One insulating housing holds the metal parts of a rail-mounted terminal joining two wires. Datum (mm): x from the rail's centre, y=0 through both screw axes, z=6.8 at the rail's top.
- Rail: TH35, 34.7–35.3 wide, flanges 1 or 1.5; removable by screwdriver.
- Current bar: 32.5x4.2x2, underside z=25.9; middle 7.2x6.2 with M3 hole, reached from above.
- Yokes at x=±12.25: 7.8 long, 6.6 wide, 10 high, undersides travelling z=20.1–24.8, tabs 4.1 lower; must not turn.
- Screws, same axes: M3.5, heads Ø5.4, z=38.9–41.7. They must lift 0.9, never 2. Blade 4x0.8.
- Wires to 3.6 enter both ends under the bar; soft 6.9 collars sink 3 deep.
- A label per wire.
- The next block or an end cover shuts the face at y=-3.6; the cover plugs in at x=±23.2, z=15.7, Ø2.1, 5 deep.
- 1.6 N·m per screw, 80 N wire pull, 800 V, V-0, 85 °C.
- Room: 9 thick, 70 long, 45 above rail.
- 2,000,000 yearly.

The collars set the thickness: entries 6.7 mm wide with 0.6 mm walls make 7.9 mm, and the soft collar goes in slightly oval. One face stays open, so bar and yokes can be pressed in from the side and one moulding is enough. The next block shuts that face; the last block in a row must have its end cover on before it is live.

I mould it in unfilled PA6 V-0, because the rail feet are part of it and their thin legs must bend. Each nose needs 1.4 mm to clear a 35 mm rail; a finger 1.9 mm from the inner leg limits the travel.

The ribs grip the 2 mm bar in a 1.9 mm slot. Tracks in the back wall leave each yoke 0.2 mm behind it, so it slides but cannot turn.

The mould could not free hooks over the bar or rims in the bores, so both are hot staked after assembly. The rims are 4.7 mm across: they pass the blade, hold the head, and allow 1.4 mm of lift. Dovetail notches on the 45 degree shoulders take the labels.

The part in CadQuery (millimetres):

```python
"""Housing. The moulding, hot staked once the metal parts are in."""

import math

import cadquery as cq

RAIL_T = 1
HEAVY_RAIL_T = 1.5
RAIL_SEAT = 6.8  # height of the pads that rest on the flanges
NOSE, KNEE, THROAT, BASE_X = 16.1, 16.7, 17.2, 16
CATCH, LAND, NOSE_FALL = RAIL_SEAT - RAIL_T, RAIL_SEAT - HEAVY_RAIL_T, 0.1
FOOT_ROOT, LEG_X, FOOT_TRAVEL = 12, 18.3, 1.9
FINGER_X = LEG_X + FOOT_TRAVEL  # the finger stops the inner leg once the nose is clear of the widest rail
CLAMP_X = 12.25
PLAY = 0.2
BAR_Z = 25.9
BAR_T = 2
BAR_L = 32.5
BAR_TOP = BAR_Z + BAR_T
BAR_W = 4.2
YOKE_W = 6.6
SHANK_L = 11
HEAD_H = 2.8
HEIGHT, DRAFT = 46.5, 0.5
THICK, FRONT, BACK_WALL = 7.9, -3.6, 1.1
DEEP = THICK - BACK_WALL
FOOT_STEP, TOWER_STEP, RING_STEP, SOCKET_DEEP, LEDGE_H, GATE_H = 1, 1, 1.2, 5, 1.2, 0.9
TIP_TOP, TIP_STEP = 8.5, 0.7  # the fingers' tips and the base's edge stand back less than the feet
CEILING, TOWER_RIM, TOWER_R, TOWER_W = 37.2, 45.4, 4.2, 7
BORE_D, PASSAGE_D, BORE_CHAMFER, HEAD_GAP = 5.6, 3.8, 0.3, 0.6
SPARE, RIM_D, RIM_H, PUNCH_D = 1.4, 4.7, 0.8, 6  # a hot punch pushes the rim down from the bore's mouth once the screw is in
CORING_AT, CORING_W, CORING_L, CORING_R, CORING_DEEP = (7.2, 0.8), 2.2, 4.4, 0.5, 6  # hollows the tower from above
ENTRY_X, SEAT_X, TRACK_Z, TRACK_W, TRACK_L = 16.9, 6.2, 17.6, 8.4, 19
STOP_X = BAR_L / 2 + PLAY
ROOF = BAR_Z + 0.1  # the wire lies against the bar's underside, clear of the plastic
FUNNEL = [(ENTRY_X - PLAY, 0, ROOF - 2.5, 4.4, 5, 0.5), (19.7, 0.35, 23.8, 6.7, 7.6, 2.5), (26, 0.35, 24.2, 6.8, 11, 2.5)]
SHOULDER, SHOULDER_SLOPE, NOTCHES, NOTCH_PITCH = (21.1, 41), 45, 4, 3.15
HOLE_Z, HOLE_D, RING_D, RIB_W, RIB_L, GATE_Z, GATE_D = 16.3, 3.7, 5.2, 1.2, 8.6, 11.1, 7
SOCKET_AT, SOCKET_D = (23.2, 15.7), 2.1
POST_AT, POST_W = (8.4, 13.9), 1.7
PEG_X, PEG_W, PEG_H = 7.1, 1.2, 1.6  # a peg on each post above the bar
LUG_X, LUG_W, LUG_LAP, LUG_T = 6.95, 1.5, 0.5, 0.8  # staked over the bar's edge, as the mould cannot free a hook so deep
SEAT_LEAD, SEAT_LEAD_L = 0.2, 1.2  # the ribs' ends flare for the bar
BAR_GRIP = 0.1  # the ribs stand this much closer than the bar is thick
LUG_Y, SEAT_Y = -BAR_W / 2, BAR_W / 2
PADS = [(5.2, 28.7, 1.4), (5.1, 23.4, 1.3), (5.1, 18.2, 1.5), (7.1, 7.8, 1)]
MARKS, MARK_D, MARK_DEEP = [(5.2, 28.7), (5.1, 23.4), (5.1, 18.2), (20.4, 16.3), (26, 15.1)], 1, 0.1
SHOE_PADS = {"left": [(21.6, 3.4, 1.2), (19.8, 0.9, 1.2)], "right": [(20.5, 3.6, 1.2), (19.9, 0.9, 1.2)]}
FLANK = [(5, 38.8, 0), (5, HEIGHT, 0.6), (16.9, HEIGHT, 0.5), (16.6, 45.5, 0.4), (25.3, 36.8, 0.5), (26, 37.2, 0.3), (26.5, 36.4, 0.4),
         (22.9, 31.2, 12), (22.9, 20.2, 12), (28.4, 14.3, 0.6), (27.5, 13.3, 0.2), (27.5, 12.7, 0.2)]
FOOT = {"left": [(31.8, 12.7, 0.6), (31.8, 11.3, 0.6), (30.4, 10.8, 0.5), (28.3, 10.8, 0.8), (27.1, 7.2, 10), (26.3, 3.5, 0.25), (27, 3.5, 0.25),
                 (27.7, 5.6, 0.3), (31, 5.6, 1), (31, 2.1, 1.6)],
        "right": [(28.2, 12.5, 0.4), (28.2, 11.4, 0.5), (26, 11.4, 0.8), (24.8, 7.7, 10), (24, 3.6, 0.25), (24.7, 3.6, 0.25), (25.1, 5.1, 0.2),
                  (27.7, 5.1, 1.2), (27.7, 1.9, 1.5)]}
SHOE = [(17.7, -0.15, 1.2), (16.2, 2.8, 5), (NOSE, LAND - NOSE_FALL, 0.1), (KNEE, LAND, 0.2), (THROAT, CATCH + NOSE_FALL, 0.3), (17.8, 9.4, 8),
        (17.6, FOOT_ROOT, 0.6), (BASE_X, FOOT_ROOT, 0.7), (BASE_X, RAIL_SEAT, 0.4), (14.5, RAIL_SEAT, 0.4), (14.1, 7.1, 0.4)]
INNER_LEG = [(18.7, FOOT_ROOT, 0.5), (LEG_X, 8.4, 12), (LEG_X, 4.8, 0.5)]
FOOT_WINDOW = {"left": INNER_LEG + [(25.3, 3.4, 0.6), (27.3, 10.9, 0.6), (25, 10.9, 0.4), (22.5, 4.9, 0.5), (FINGER_X, 5.5, 0.3),
                                    (FINGER_X, FOOT_ROOT, 0.5)],
               "right": INNER_LEG + [(23, 4, 0.6), (25.1, FOOT_ROOT, 0.6), (23.4, FOOT_ROOT, 0.5), (22.2, 5.1, 0.5), (FINGER_X, 5.3, 0.4),
                                     (FINGER_X, FOOT_ROOT, 0.5)]}
FINGER_WINDOW = [(21.1, 11.5, 0.4), (21.1, 7.9, 0.3), (21.5, 7.3, 0.5), (21.3, 6.7, 0.2), (22.3, 6.6, 0.4), (23.2, 8.4, 3), (24.2, 11.5, 0.4)]
FINGER_POCKET = [(21, FOOT_ROOT, 0.5), (21, 6.5, 0.3), (21.9, 6.5, 0.3), (22.3, FOOT_ROOT, 0.5)]
SHOE_POCKET = {"left": [(17.1, 4.3, 0.5), (18.3, 0.6, 0.5), (24.6, 2.1, 0.3), (24.6, 3, 0.3)],
               "right": [(17.2, 4.3, 0.5), (18.4, 0.6, 0.5), (23.6, 2.1, 0.4), (23.6, 3.2, 0.4)]}
HOOK_NOTCH = {"left": [(26.7, 3.6, 0), (27.8, 3.3, 0.2), (28.4, 4.6, 0.8), (30.9, 5.9, 0), (27.2, 5.9, 0)],
              "right": [(24.4, 3.7, 0), (25.9, 3.4, 0.2), (26.1, 5.4, 0), (24.7, 5.4, 0)]}
FOOT_RELIEF = {"left": [(24.2, 13.3, 0), (24.2, FOOT_ROOT, 0.6), (30.2, FOOT_ROOT, 0.3), (33, 8, 0), (33, -1, 0)],
               "right": [(24.2, 13.3, 0), (24.6, FOOT_ROOT, 0.6), (26.7, FOOT_ROOT, 0.3), (33, 4, 0), (33, -1, 0)]}
FINGER_TIP = {"left": [(19.1, TIP_TOP, 0), (19.1, 5.2, 0), (23, 4.4, 0), (25.2, TIP_TOP, 0)],
              "right": [(19.1, TIP_TOP, 0), (19.1, 5.1, 0), (22.5, 4.6, 0), (23.5, TIP_TOP, 0)]}
BASE_EDGE = [(16.6, TIP_TOP, 0), (16.6, 6.3, 0)]
YOKE_POCKET = [(18.8, 36.7, 0.3), (15.6, 36.7, 0.2), (15.2, CEILING, 0.2), (9.1, CEILING, 0.2), (8.6, 36.7, 0.2), (7.7, 36.7, 0.2), (5.3, 34.3, 0.3),
               (5.3, BAR_Z + 1, 0), (5.8, BAR_Z + 1, 0), (5.8, 18.5, 0.2), (13.3, 15, 0.4), (17.7, 15, 0.2), (17.7, 19.8, 0.2), (ENTRY_X, 20.1, 0.2),
               (ENTRY_X, BAR_TOP, 0.2), (18, BAR_TOP, 0.4), (18.8, 28.7, 0.4)]
CHANNEL = [(4.5, 39.5, 0), (4.5, 38.9, 0), (8.3, 39.4, 0.5), (8.3, 37.6, 0.3), (7.3, 37.5, 0.4), (4.5, 34.8, 0.4),
           (4.5, BAR_Z + 1, 0), (4.8, BAR_Z + 1, 0), (4.8, 18.7, 0.3), (1.5, 18.7, 1), (0.6, 19.1, 1)]
BASE_POCKET = [(15.2, 8, 0.3), (15.2, 13.9, 0.3), (13.2, 13.9, 0.4), (5, 17.8, 0.4)]
UPPER_POCKET = [(18.8, 37.5, 0.4), (18.8, 39.2, 0.5), (14.2, 43.8, 0), (14.2, 38, 0), (15.5, 38, 0.2), (15.9, 37.5, 0.2)]
SHOULDER_POCKET = [(19.7, 38.3, 0.5), (19.7, 29.5, 0.6), (22.5, 32, 1), (23.8, 34.2, 0.3)]
WAIST_POCKET = [(18.5, 19.5, 0.5), (18.5, 17.1, 0.4), (22.1, 17.1, 0.4), (22.1, 18, 0.4)]
SPRING_SLOT = [(16.4, 13.9, 0.2), (16.4, 12.9, 0.2), (25.7, 12.9, 0.6), (25.6, 14.7, 0.6), (23.2, 13.3, 2), (21.3, 14.4, 1.2), (21.1, 15.5, 0.3),
               (20.1, 15.5, 0.3), (19.6, 16, 0.3), (18.5, 16, 0.5), (18.5, 13.9, 0.4)]
TOWER_RECESS = [(5.9, TOWER_RIM, 0.4), (5.9, 38, 0), (8, 38, 0), (9.3, 36.5, 0), (10.4, 36.5, 0), (10.4, TOWER_RIM, 0)]
POCKET_STEP = [(5, 31.8, 0), (7.7, 31.8, 0), (7.7, 37, 0), (7.4, 37, 0), (5, 34.6, 0)]
BAR_LEDGE = [(5, 24.4, 0), (5, BAR_Z, 0)]
BAR_STOP = [(STOP_X, ROOF, 0), (17.2, ROOF, 0), (17.2, BAR_TOP, 0), (STOP_X, BAR_TOP, 0)]
BAR_POST = [(5, BAR_TOP, 0), (7.7, BAR_TOP, 0), (7.7, 30.2, 0.3), (6.4, 30.2, 0.3), (6.4, 29, 0), (5, 29, 0)]
NOTCH = [(1.3, 0.4, 0), (0.6, -0.6, 0.4), (1.2, -1.1, 0.3), (1.1, -1.8, 0.35)]  # dovetail for a label: (along, out of the shoulder, radius)


def flipped(corners, sign=-1):
    return [(sign * x, *rest) for x, *rest in corners]


def joined(right, left=None):
    """One outline from its right and left halves."""
    return right + flipped(left or right)[::-1]


def paired(*outlines):
    """The outlines and their mirror images."""
    return [*outlines, *(flipped(corners) for corners in outlines)]


def at_depth(depth):
    return cq.Workplane("XZ", origin=(0, FRONT + depth, 0))


def drafted_prism(corners, start, end):
    """A prism on a polygon with a radius at each corner, narrowing by the draft."""
    if sum(a[0] * b[1] - b[0] * a[1] for a, b in zip(corners, corners[1:] + corners[:1])) < 0:
        corners = corners[::-1]
    height = abs(end - start)
    inset = height * math.tan(math.radians(DRAFT))
    normal, rise = cq.Vector(0, -1, 0), cq.Vector(0, end - start, 0)
    points = [cq.Vector(x, FRONT + start, z) for x, z, _ in corners]

    # Corners: sharp, or a piece of a cone
    walls, joints = [], []
    for i, point in enumerate(points):
        radius = corners[i][2]
        before = (point - points[i - 1]).normalized()
        after = (points[(i + 1) % len(points)] - point).normalized()
        inward = normal.cross(before), normal.cross(after)
        miter = (inward[0] + inward[1]) * (1 / (1 + before.dot(after)))
        if radius == 0:
            far = point + miter * inset + rise
            joints.append(((point, point), (far, far), []))
            continue
        turn = math.atan2(before.cross(after).dot(normal), before.dot(after))
        side = math.copysign(1, turn)
        centre = point + miter * (side * radius)
        spokes = [v * -side for v in (inward[0], miter.normalized(), inward[1])]
        end_radius = radius - side * inset
        near_arc = [centre + spoke * radius for spoke in spokes]
        far_arc = [centre + rise + spoke * end_radius for spoke in spokes]
        edges = [cq.Edge.makeThreePointArc(*near_arc), cq.Edge.makeThreePointArc(*far_arc)]
        joints.append(((near_arc[0], near_arc[2]), (far_arc[0], far_arc[2]), edges))
        plane = cq.Plane(centre, spokes[0] if turn * (end - start) < 0 else spokes[2], rise)
        cone = cq.Solid.makeCone(radius, end_radius, height, angleDegrees=math.degrees(abs(turn)))
        walls.append(cq.Workplane(obj=cone.moved(cq.Location(plane))).faces("%CONE").val())

    # Flat walls between the corners, and the two ends
    rims = [], []
    for (near, far, edges), (next_near, next_far, _) in zip(joints, joints[1:] + joints[:1]):
        for rim_edges, edge in zip(rims, edges):
            rim_edges.append(edge)
        if (next_near[0] - near[1]).Length < 1e-6:  # the two radii meet
            continue
        rims[0].append(cq.Edge.makeLine(near[1], next_near[0]))
        rims[1].append(cq.Edge.makeLine(far[1], next_far[0]))
        wall = cq.Wire.makePolygon([near[1], next_near[0], next_far[0], far[1]], close=True)
        walls.append(cq.Face.makeFromWires(wall))
    ends = [cq.Face.makeFromWires(cq.Wire.assembleEdges(rim_edges)) for rim_edges in rims]
    return cq.Solid.makeSolid(cq.Shell.makeShell(walls + ends))


def extrude_drafted(outlines, start, end):
    """Extrudes the outlines from their depth in the housing to another, narrowing by the draft."""
    return cq.Workplane().newObject([drafted_prism(corners, start, end) for corners in outlines])


def pins(spots, start, end, draft=DRAFT):
    """Round prisms from one depth to another, each given as (x, z, diameter)."""
    height = abs(end - start)
    inset = height * math.tan(math.radians(draft))
    return cq.Workplane().newObject([
        cq.Solid.makeCone(d / 2, d / 2 - inset, height, cq.Vector(x, FRONT + start, z), cq.Vector(0, end - start, 0))
        for x, z, d in spots
    ])


def rounded_rect(width, height, radius):
    return cq.Sketch().rect(width, height).vertices().fillet(radius)


def tower_cores():
    """What the upper slide forms in the right tower: the screw's bore, and a hollow beside it."""
    seat = BAR_TOP + SHANK_L - HEAD_GAP
    slope = math.tan(math.radians(DRAFT))
    bore = cq.Solid.makeCone(BORE_D / 2, BORE_D / 2 + (HEIGHT - seat) * slope, HEIGHT - seat, cq.Vector(CLAMP_X, 0, seat))
    mouth = cq.Solid.makeCone(BORE_D / 2 - BORE_CHAMFER, BORE_D / 2 + BORE_CHAMFER, 2 * BORE_CHAMFER,
                              cq.Vector(CLAMP_X, 0, HEIGHT - 2 * BORE_CHAMFER))
    inset = CORING_DEEP * slope
    coring = (
        cq.Workplane("XY", origin=(*CORING_AT, HEIGHT))
        .placeSketch(
            rounded_rect(CORING_W, CORING_L, CORING_R),
            rounded_rect(CORING_W - 2 * inset, CORING_L - 2 * inset, CORING_R - inset).moved(cq.Location(cq.Vector(0, 0, -CORING_DEEP))),
        )
        .loft(ruled=True)
    )
    return (
        cq.Workplane("XY", origin=(CLAMP_X, 0, seat))
        .circle(PASSAGE_D / 2)
        .extrude(seat - CEILING + PLAY, both=True)
        .union(bore)
        .union(mouth)
        .union(coring)
    )


def wire_funnel():
    """What the side slide forms in the right end."""
    sections = [rounded_rect(width, height, radius).moved(cq.Location(cq.Vector(y, z, x))) for x, y, z, width, height, radius in FUNNEL]
    return cq.Workplane("YZ").placeSketch(*sections).loft(ruled=True)


def foot_relief():
    """The step by which feet and base stand back from the open face."""
    step = extrude_drafted([joined(FOOT_RELIEF["right"], FOOT_RELIEF["left"])], 0, FOOT_STEP)
    tips = [FINGER_TIP["right"], flipped(FINGER_TIP["left"]), joined(BASE_EDGE)]
    return step.cut(extrude_drafted(tips, FOOT_STEP, TIP_STEP))


def slab():
    """The housing's outside, as the mould's cavity forms it."""
    return extrude_drafted([joined(FLANK + FOOT["right"] + SHOE, FLANK + FOOT["left"] + SHOE)], 0, THICK)


def moulding():
    """The housing before it is staked."""
    housing = slab()

    # Screw towers: a recess and a pocket lay their round flanks bare
    for corners, depth in ((TOWER_RECESS, TOWER_STEP), (UPPER_POCKET, DEEP)):
        housing = housing.cut(extrude_drafted(paired(corners), 0, depth))
    front_w = TOWER_W - 2 * DEEP * math.tan(math.radians(DRAFT))
    flanks = (
        cq.Workplane("XY", origin=(CLAMP_X, DEEP / 2, CEILING))
        .slot2D(DEEP + 2 * TOWER_R, 2 * TOWER_R, 90)
        .extrude(TOWER_RIM - CEILING)
    )
    tower = (
        cq.Workplane("XY", origin=(CLAMP_X, 0, CEILING))
        .polyline([(-front_w / 2, FRONT), (front_w / 2, FRONT), (TOWER_W / 2, FRONT + DEEP), (-TOWER_W / 2, FRONT + DEEP)])
        .close()
        .extrude(TOWER_RIM - CEILING)
        .intersect(flanks)
    )
    housing = housing.union(tower).union(tower.mirror("YZ"))

    # Pockets and label notches, down to the back wall
    slope = math.radians(SHOULDER_SLOPE)
    notches = []
    for i in range(NOTCHES):
        shift = (i - (NOTCHES - 1) / 2) * NOTCH_PITCH
        notches.append([
            (SHOULDER[0] + (along + shift) * math.cos(slope) + out * math.sin(slope),
             SHOULDER[1] - (along + shift) * math.sin(slope) + out * math.cos(slope), radius)
            for along, out, radius in joined(NOTCH)
        ])
    housing = housing.cut(extrude_drafted(paired(SHOULDER_POCKET, WAIST_POCKET, SPRING_SLOT, *notches) + [FINGER_POCKET], 0, DEEP))

    # The top pads bulge into the yokes' pockets only, the others into the pockets around the base
    top_pads, low_pads = PADS[:1], PADS[1:]
    yoke_pockets = (
        extrude_drafted(paired(YOKE_POCKET), 0, DEEP)
        .combine()
        .cut(pins(top_pads + flipped(top_pads), 0, DEEP, -DRAFT))
    )
    low_pads = low_pads + flipped(low_pads) + SHOE_PADS["right"] + flipped(SHOE_PADS["left"])
    base_pockets = (
        extrude_drafted([joined(CHANNEL), joined(BASE_POCKET), SHOE_POCKET["right"], flipped(SHOE_POCKET["left"])], 0, DEEP)
        .combine()
        .cut(pins(low_pads, 0, DEEP, -DRAFT))
    )
    housing = housing.cut(yoke_pockets).cut(base_pockets)

    # Base: gate pad, ring with its rib, two posts
    x, z = POST_AT
    r = POST_W / 2
    post = [(x - r, z - r, 0), (x + r, z - r, 0), (x + r, z + r, r), (x - r, z + r, r)]
    rib = joined([(RIB_W / 2, HOLE_Z, 0), (RIB_W / 2, HOLE_Z - RIB_L, 0)])
    housing = (
        housing
        .union(pins([(0, GATE_Z, GATE_D)], DEEP, DEEP - GATE_H))
        .union(pins([(0, HOLE_Z, RING_D)], DEEP, RING_STEP))
        .union(extrude_drafted([rib, *paired(post)], DEEP, RING_STEP))
    )

    # Spring feet, set back from the open face, with notches for the screwdriver; centre hole; sockets for the end cover
    windows = [FOOT_WINDOW["right"], flipped(FOOT_WINDOW["left"]), flipped(FINGER_WINDOW)]
    sockets = [(*SOCKET_AT, SOCKET_D)]
    housing = (
        housing
        .cut(extrude_drafted(windows, 0, THICK))
        .cut(pins([(0, HOLE_Z, HOLE_D)], 0, THICK))
        .cut(foot_relief())
        .cut(extrude_drafted([HOOK_NOTCH["right"], flipped(HOOK_NOTCH["left"])], 0, DEEP))
        .cut(pins(sockets + flipped(sockets), 0, SOCKET_DEEP))
    )

    # Marks of the ejector pins
    housing = housing.cut(at_depth(0).pushPoints(MARKS + flipped(MARKS)).circle(MARK_D / 2).extrude(-MARK_DEEP))

    # Seat of the bar: a flared slot in the ribs, ledge, end stops, and two posts with their pegs
    top, mouth = BAR_TOP - BAR_GRIP, FRONT + SEAT_LEAD_L
    seat = (
        cq.Workplane("YZ")
        .polyline([(FRONT, BAR_Z - SEAT_LEAD), (mouth, BAR_Z), (SEAT_Y, BAR_Z), (SEAT_Y, top), (mouth, top), (FRONT, top + SEAT_LEAD)])
        .close()
        .extrude(SEAT_X, both=True)
    )
    peg = [(PEG_X - PEG_W / 2, BAR_TOP, 0), (PEG_X + PEG_W / 2, BAR_TOP, 0),
           (PEG_X + PEG_W / 2, BAR_TOP + PEG_H, 0), (PEG_X - PEG_W / 2, BAR_TOP + PEG_H, 0)]
    housing = (
        housing
        .cut(seat)
        .union(extrude_drafted(paired(POCKET_STEP) + [joined(BAR_LEDGE)], DEEP, DEEP - LEDGE_H))
        .union(extrude_drafted(paired(BAR_STOP, BAR_POST), DEEP, LUG_Y - FRONT))
        .union(extrude_drafted(paired(peg), DEEP, 0))
    )

    # Tracks that guide the yokes, screw bores and wire entries
    tracks = (
        at_depth(DEEP)
        .pushPoints([(-CLAMP_X, TRACK_Z + TRACK_L / 2), (CLAMP_X, TRACK_Z + TRACK_L / 2)])
        .rect(TRACK_W, TRACK_L)
        .extrude(FRONT + DEEP - YOKE_W / 2 - PLAY)
    )
    housing = housing.cut(tracks)
    for core in (tower_cores(), wire_funnel()):
        housing = housing.cut(core).cut(core.mirror("YZ"))
    return housing


rim = BAR_TOP + SHANK_L + HEAD_H + SPARE
screws = [(-CLAMP_X, 0), (CLAMP_X, 0)]
housing = moulding()

# A rim over each screw's head
housing = (
    housing
    .union(cq.Workplane("XY", origin=(0, 0, rim)).pushPoints(screws).circle(PUNCH_D / 2).extrude(RIM_H))
    .cut(cq.Workplane("XY", origin=(0, 0, rim)).pushPoints(screws).circle(RIM_D / 2).extrude(HEIGHT - rim))
    .cut(cq.Workplane("XY", origin=(0, 0, rim + RIM_H)).pushPoints(screws).circle(PUNCH_D / 2).extrude(HEIGHT - rim - RIM_H))
)

# Each peg is pressed down into a lug over the bar's edge
lug_h = LUG_LAP + PEG_H
lug_z = BAR_TOP - LUG_LAP + lug_h / 2
lugs = (
    at_depth(LUG_Y - FRONT)
    .pushPoints([(-LUG_X, lug_z), (LUG_X, lug_z)])
    .rect(LUG_W, lug_h)
    .extrude(LUG_T)
    .edges("|Y")
    .fillet(PLAY)
)
pressed = (
    at_depth(LUG_Y - FRONT - LUG_T)
    .pushPoints([(-PEG_X, BAR_TOP + PEG_H / 2), (PEG_X, BAR_TOP + PEG_H / 2)])
    .rect(PEG_W, PEG_H)
    .extrude(LUG_Y - FRONT)
)
housing = housing.union(lugs).cut(pressed)

result = housing
```
